Datum: middle pole at x = y = 0, z from the panel.
- Job: closes three arc chambers, and carries a cover and add-on blocks.
- Housing rim: z = 111, x = ±36.5, y = ±32.5; between x = ±34.8 its end walls, |y| = 30.5 to 32.8, rise to z = 116.9. A side chamber reaches x = 48.5, y = ±28.5.
- Poles at x = −24, 0, 24, phase walls between. Arc chutes end at z = 104, |y| = 12.5 to 30.1.
- Bars 12 wide, top z = 88, leave through slots 13.1 wide, open upward, at |y| = 30.5 to 32.8.
- A moving indicator passes through: x = −3 to 11.5, y = ±3.
- Moving with it under the roof: a column at each pole, 17 × 11.2, up to z = 116; a slider in the side chamber, x = 36.9 to 44.3, y = ±3.5, up to z = 116.1.
- Two 2.9 mm screws: (12, −9), (−12, 9).
- Cover: on z = 119; four catches 5 wide at x = −34.3 and 46.3, y = ±17.5, under ledges at z = 113. Quarter-turn bolt 5.1 × 2.2 at (−7, −25.8), top at z = 116.75.
- Blocks grip at x = 4.25 ± 20, y = ±20.
- Hot gas, 400 V between poles.
- 100,000 a year.

The chutes take the arc itself, so the lid can be glass-filled V0 polyamide, tough enough for hooks and ledges. It is a shallow tray with 2.2 mm walls and a 2 mm roof, formed in one straight pull. Over the three poles its ends are open, and the roof lies 0.1 mm above the housing's end walls.

Most of its shape is underneath. Ribs at x = ±12 carry the phase walls up to the roof. Two cross walls come down to 0.2 mm above the chutes and hold them in place. Two more, nearer the middle, reach down to z = 102. Together they keep gas from the indicator, catches and lock. Six tongues reach down the open slots to 0.2 mm above the bars and shut the chambers toward the cables.

The indicator's opening leaves 0.37 mm all round at the top, where the draft makes it narrowest. The screws sit in counterbored bosses on the phase ribs.

Four L-shaped hooks, 3.8 mm high, stand on the roof for add-on blocks. A window through the roof under each hook lets the tool form its underside without a slide. The lock's keyhole lets the bolt through in one position, and two small blocks below stop it after a quarter turn.

The model, in build123d:

```python
"""Lid."""

from math import radians, tan
from build123d import *

DRAFT, WALL, PLAY = 0.6, 2.2, 0.3
BOTH = (-1, 1)
PITCH = 24
HALF_W = 36.5
WIDTH = 85
POLES = (-PITCH, 0, PITCH)
RIGHT = WIDTH - HALF_W
DECK = 83
LID_Z = 111
COVER_Z = 119
LID_Y = 32.5
LID_T = 2
WING_Y = 28.5
LID_SCREWS = ((PITCH / 2, -9), (-PITCH / 2, 9))
CHAMBER = 10.2
END_Y = 30.5
CAGE_FLOOR = 4
CAGE_SINK = 2
CAGE_Z = DECK - CAGE_SINK
BAR_W = 12
BAR_T = 3
BAR_Z = CAGE_Z + CAGE_FLOOR
CHUTE_Y = (12.5, 26.3)
CHUTE_TOP = 104
COLUMN = 8.5
COLUMN_Y = 5.6
FLAGS = ((-3, 2), (6.5, 11.5))
FLAG_Y = 3
PRY_Y = -11.5
LOCK = (-7, -25.8)
LOCK_ANGLE = -45
LOCK_TURN = 90
LOCK_STEM = 3.4
BOLT = (5.1, 2.2, 2.4)
BLOCK_HOOKS = [(sum(FLAGS[0] + FLAGS[1]) / 4 + i * 20, j * 20, i) for i in BOTH for j in BOTH]  # for add-on contact blocks
CATCH_Y = 17.5
CATCH_W = 5
CATCH_T = 1.2
CATCH_Z = 113
CATCH_X = (-HALF_W + WALL, RIGHT - WALL)


def pm(half, about=0):
    return about - half, about + half


class Block(BasePartObject):
    """A moulded wall, rib or pocket. It narrows by the draft from the first to the second value along the pull."""

    def __init__(self, x, y, z, pull="z", r=0, mode=Mode.ADD):
        plane, u, v, span = {"x": (Plane.YZ, y, z, x), "y": (Plane.ZX, z, x, y), "z": (Plane.XY, x, y, z)}[pull]
        root = Face.make_rect(abs(u[1] - u[0]), abs(v[1] - v[0]))
        root = root.fillet_2d(r, root.vertices()) if r else root
        solid = Solid.extrude_taper(root, (0, 0, abs(span[1] - span[0])), DRAFT)
        place = Location((sum(u) / 2, sum(v) / 2, span[0]), (0 if span[1] > span[0] else 180, 0, 0))
        super().__init__(plane.location * place * solid, mode=mode)


class Peg(BasePartObject):
    """A moulded boss or hole along z, of diameter d at the first level."""

    def __init__(self, d, z, mode=Mode.ADD):
        height = abs(z[1] - z[0])
        root = Plane((0, 0, z[0]), x_dir=(1, 0, 0), z_dir=(0, 0, z[1] - z[0]))
        super().__init__(Solid.make_cone(d / 2, d / 2 - height * tan(radians(DRAFT)), height, root), mode=mode)


def lid_shell(z, roof, r):
    """The stepped outline that lid and cover share, hollow from below."""
    with BuildPart() as shell:
        Block(pm(HALF_W), pm(LID_Y), z, r=r)
        Block((0, RIGHT), pm(WING_Y), z, r=r)
        Block(pm(HALF_W - WALL), pm(LID_Y - WALL), (z[1], roof), mode=Mode.SUBTRACT)
        Block((HALF_W, RIGHT - WALL), pm(WING_Y - WALL), (z[1], roof), mode=Mode.SUBTRACT)
    return shell.part


def hook_windows():
    return [Block((x + i * 0.8, x + i * 3.2), pm(3.2, y), (COVER_Z - LID_T, COVER_Z + 2), mode=Mode.PRIVATE) for x, y, i in BLOCK_HOOKS]


roof, end = COVER_Z - LID_T, END_Y - 0.4
with BuildPart() as lid:
    add(lid_shell((COVER_Z, LID_Z), roof, 1))
    Block((PITCH / 2, PITCH - COLUMN - PLAY), pm(COLUMN_Y + 1), (roof, LID_Z))  # the phase wall steps round the flag
    for s in BOTH:  # phase walls, and curtains that keep arc gas from the flag, the catches and the lock
        Block(pm(HALF_W - 1.4), (s * end, s * (LID_Y + 1)), (LID_Z, roof), mode=Mode.SUBTRACT)
        Block(pm(1.1, s * PITCH / 2), pm(end), (roof, LID_Z))
        for y, half, foot in ((COLUMN_Y + 1.25, CHAMBER - 3.1, CHUTE_TOP - 2), (CHUTE_Y[0] + 0.8, CHAMBER - 0.2, CHUTE_TOP + 0.2)):
            Block(pm(HALF_W - 1), pm(0.8, s * y), (roof, LID_Z))
            for x in POLES:
                Block(pm(half, x), pm(0.8, s * y), (roof, foot))
        for x in POLES:  # tongues shut the chambers over the bars
            Block(pm(BAR_W / 2 + 0.25, x), (s * end, s * (LID_Y - 0.1)), (roof, BAR_Z + BAR_T + 0.2))
        for side, x in zip(BOTH, CATCH_X):  # slots and ledges for the cover's catches
            Block((x, x - side * (CATCH_T + 1)), pm(CATCH_W / 2 + PLAY, s * CATCH_Y), (LID_Z, COVER_Z), mode=Mode.SUBTRACT)
            Block(pm(1, x), pm(CATCH_W / 2 + PLAY, s * CATCH_Y), (LID_Z, CATCH_Z + 0.1), mode=Mode.SUBTRACT)
    Block(pm(0.5, RIGHT), pm(0.7, PRY_Y), (LID_Z, COVER_Z), mode=Mode.SUBTRACT)
    with Locations(*LID_SCREWS):
        Peg(8.6, (roof, LID_Z))
        Peg(6, (COVER_Z, LID_Z + WALL), mode=Mode.SUBTRACT)
        Peg(3.2, (LID_Z, LID_Z + WALL), mode=Mode.SUBTRACT)
    Block((FLAGS[0][0] - 0.45, FLAGS[1][1] + 0.45), pm(FLAG_Y + 0.45), (LID_Z, COVER_Z), mode=Mode.SUBTRACT)
    for x, y, i in BLOCK_HOOKS:
        Block((x - i * 1.2, x + i * 3), pm(3, y), (COVER_Z, COVER_Z + 3.8))
    add(hook_windows(), mode=Mode.SUBTRACT)
    with Locations(Location(LOCK, LOCK_ANGLE + LOCK_TURN)):  # keyhole and stops of the lock
        for s in BOTH:
            Block(*[(s * (BOLT[1] / 2 + 0.05), s * 3.2)] * 2, (roof, roof - BOLT[2]))
        Peg(LOCK_STEM + PLAY, (roof - BOLT[2], COVER_Z), mode=Mode.SUBTRACT)
        Block(pm(BOLT[0] / 2 + PLAY), pm(BOLT[1] / 2 + 0.1), (roof - BOLT[2], COVER_Z), mode=Mode.SUBTRACT)

result = lid.part
```
